Needed 50 times a year: the underside of a search drone's left outer wing, which meets an upper skin on the chord plane and is bonded to plywood ribs on a carbon spar. From the root's leading edge, the wing runs 586 mm outboard with its leading edge swept 30 degrees, its chord falls from 368 to 170 mm, and its underside is about 15.6 mm deep at the root and 7.5 mm at the tip; an elevon 308 mm long, with a nose radius of up to 4.3 mm, turns on a line that starts 265 mm outboard and 358 mm aft and sweeps back 19 degrees, and a servo cover of 63 x 53 mm with 4 mm corners, square to that line, is centred 341 mm outboard and 276 mm aft. The wing lifts up to 53 N in a hard turn, and sees sun, showers and -20 to 40 °C.

The underside is a shallow dish, open toward the chord plane and without undercuts, so it can be formed from sheet over one mould. A laminate would be stiffer, but costs lay-up time on every piece; at 50 a year forming is cheaper.

ASA stands sun and rain. A sheet of 1 mm ends up about 0.95 mm thick, and the skin weighs some 130 g.

After forming, a router trims the rim just short of the chord plane, so the two skins never hold each other apart. It also cuts the openings. The elevon's starts 5.2 mm ahead of the hinge line, 0.9 mm clear of the largest nose, with 0.8 mm at each end. The servo opening leaves 0.5 mm round its cover.

In frost the sheet wants to shrink about 2 mm more than the carbon spar. Held fully, that puts roughly 0.0034 x 2,000 MPa = 7 MPa in the skin, which it stands; the bond has to be elastic and needs a cold test.

CAD program (CadQuery, mm):

```python
"""Left lower skin. The origin is on the aircraft's centreline, in the chord plane: x outboard, y aft, z up. The root's leading edge is at x = 332, y = -170."""

import math
import cadquery as cq

SKIN = 0.95
JOINT = 0.085  # each shell ends this far from the chord plane
SEAM_X, TIP_X, SEAM_GAP = 332, 918, 0.2
LEAD_Y, TRAIL_Y = -170, 198
CHORD = TRAIL_Y - LEAD_Y
SWEEP = 30
EDGE = 1.2  # half of the trailing edge's thickness
OUTER_TRAIL = ((300, TRAIL_Y), (SEAM_X, TRAIL_Y), (420, 199), (500, 210), (600, 236), (700, 268), (TIP_X, 338), (950, 348))
AEROFOIL = ((0, 0), (2, 6), (6, 9.5), (12, 12), (20, 13), (27, 14),
            (40, 15), (50, 15), (62, 14), (75, 10), (87, 5), (100, 0))
HINGE = (597, 188, -1.4)
HINGE_SWEEP = 19
ELEVON_SPAN = 308
COVE = 5.2
END_PLAY = 0.8
SERVO_BAY = (64, 54)
SERVO_BAY_AT = (45, -102)


def slopes(rows):
    rates = [(b[1] - a[1]) / (b[0] - a[0]) for a, b in zip(rows, rows[1:])]
    return [rates[0], *(2 * p * q / (p + q) if p * q > 0 else 0 for p, q in zip(rates, rates[1:])), rates[-1]]


def curve(rows, at):
    """A fair curve through a table, which never overshoots its rows."""
    rates = slopes(rows)
    k = min(max(sum(row[0] <= at for row in rows) - 1, 0), len(rows) - 2)
    step = rows[k + 1][0] - rows[k][0]
    t = min(max((at - rows[k][0]) / step, 0), 1)
    return ((1 + 2 * t) * rows[k][1] + t * step * rates[k]) * (1 - t) ** 2 + ((3 - 2 * t) * rows[k + 1][1] + (t - 1) * step * rates[k + 1]) * t * t


ROUND_NOSED = tuple((math.sqrt(share / 100), depth) for share, depth in AEROFOIL)


def aerofoil(u, size=1.0):
    """Height of the section at the share u of its chord."""
    return size * curve(ROUND_NOSED, math.sqrt(u)) + EDGE * u


def edges_at(x):
    """Leading and trailing edge of the outer wing."""
    return LEAD_Y + (x - SEAM_X) * math.tan(math.radians(SWEEP)), curve(OUTER_TRAIL, x)


def spot(x, s):
    """A point of the lower surface, from the leading edge at s = 0 to the trailing edge at s = 1."""
    lead, trail = edges_at(x)
    u = min(max(s * s * (2 - s), 0), 1)
    return cq.Vector(x, lead + (trail - lead) * u, -aerofoil(u, (trail - lead) / CHORD))


def section(x, depth):
    """Half a section at x, depth under the outside, closed 4 past the chord plane."""
    points = []
    for s in (k / 36 for k in range(37)):
        along = spot(x, min(s + 0.002, 1)) - spot(x, max(s - 0.002, 0))
        across = spot(x + 0.2, s) - spot(x - 0.2, s)
        points.append(spot(x, s) + across.cross(along).normalized() * depth)
    slant = edges_at(x + 0.5)[1] - edges_at(x - 0.5)[1]
    points[-1] = cq.Vector(x, edges_at(x)[1] - depth * math.hypot(1, slant), points[-1].z)  # the trailing edge is closed, as its bond face
    first, last = points[0], points[-1]
    foot = [last, cq.Vector(last.x, last.y, 4), cq.Vector(first.x, first.y, 4), first]
    return points, foot


def section_wire(x, depth, flat=False):
    points, foot = ([cq.Vector(x, p.y, p.z) if flat else p for p in row] for row in section(x, depth))
    spline = cq.Edge.makeSpline(points, parameters=list(range(len(points))))
    return cq.Wire.assembleEdges([spline, *(cq.Edge.makeLine(a, b) for a, b in zip(foot, foot[1:]))])


def wing_loft(depth=0, past=0):
    """Half of the left outer wing."""
    start, end = SEAM_X + SEAM_GAP - past, TIP_X - SEAM_GAP + past
    wires = [section_wire(start + (end - start) * k / 20, depth, k in (0, 20)) for k in range(21)]
    return cq.Workplane(obj=cq.Solid.makeLoft(wires))


def wing_cut(at, size, radius):
    """A rounded opening that the router cuts out of the skin, placed from the hinge."""
    return (
        cq.Workplane("XY", origin=HINGE)
        .transformed(rotate=(0, 0, HINGE_SWEEP))
        .center(*at)
        .rect(*size)
        .extrude(80, both=True)
        .edges("|Z")
        .fillet(radius)
    )


above_joint = cq.Workplane("XY").box(4 * TIP_X, TIP_X, 20, centered=(True, True, False)).translate((0, 0, -JOINT))
elevon = wing_cut((ELEVON_SPAN / 2, 35 - COVE), (ELEVON_SPAN + 2 * END_PLAY, 70), 1.6)
servo_bay = wing_cut(SERVO_BAY_AT, SERVO_BAY, 4)

result = (
    wing_loft()
    .cut(above_joint)
    .cut(wing_loft(SKIN, 3))
    .cut(elevon)
    .cut(servo_bay)
)
```
